On a medical camera arm, each pivot is a fork with a screw through both cheeks. A cover is wanted for the outside of each cheek, to keep dirt and fingers out while a technician can still adjust the pivot.

- Cheek: a flat round face about 58 mm across. On one side it has a 28 × 22 mm window round the screw. On both sides there is a 6 mm hole, 17 mm from the screw's axis, with a pin that ends 0.5 mm below the face.
- Screw: M8 with a low head, 13 mm across, level with the cheek, turned by a 5 mm hexagon key.
- Two disc springs under the head, each squeezed by 0.25 mm, press the pivot together. To slacken the pivot, the head must back out by at least 0.5 mm with the cover in place.
- The same cover goes over the plain end of the screw on the other cheek.
- No load but wiping and knocks.
- 400 a year.

A technician should reach the screw without taking anything off, so the cap has a 6.5 mm hole in its middle. That passes a 5 mm key, which measures 5.8 mm over its corners, and hides the rest of the head.

The cap is a disc of 50 mm, enough to cover the window and the pin's hole and leave an unbroken ring of flat cheek, 5 mm wide, for glue. It is only 3 mm high, and its edge falls away in two slopes so that a cloth doesn't catch.

Underneath, a recess 16 mm across and 1 mm deep lets the 13 mm head back out until the springs are slack. Without it, the head would push the cap off its glue.

Four hundred small discs a year don't call for a mould. Resin printing gives a smooth surface that takes paint well.

The part in CadQuery (millimetres):

```python
"""Knuckle cap."""

import cadquery as cq

CAP_RECESS = (16, 1)


def make_knuckle_cap():
    key = 3.25  # the hole through which a key sets the friction
    across, deep = CAP_RECESS
    return (
        cq.Workplane("XZ")
        .polyline([(key, deep), (across / 2, deep), (across / 2, 0), (25, 0), (25, 1), (23.5, 2.2), (19, 3), (key, 3)])
        .close()
        .revolve(360, (0, 0, 0), (0, 1, 0))
    )


result = make_knuckle_cap()
```
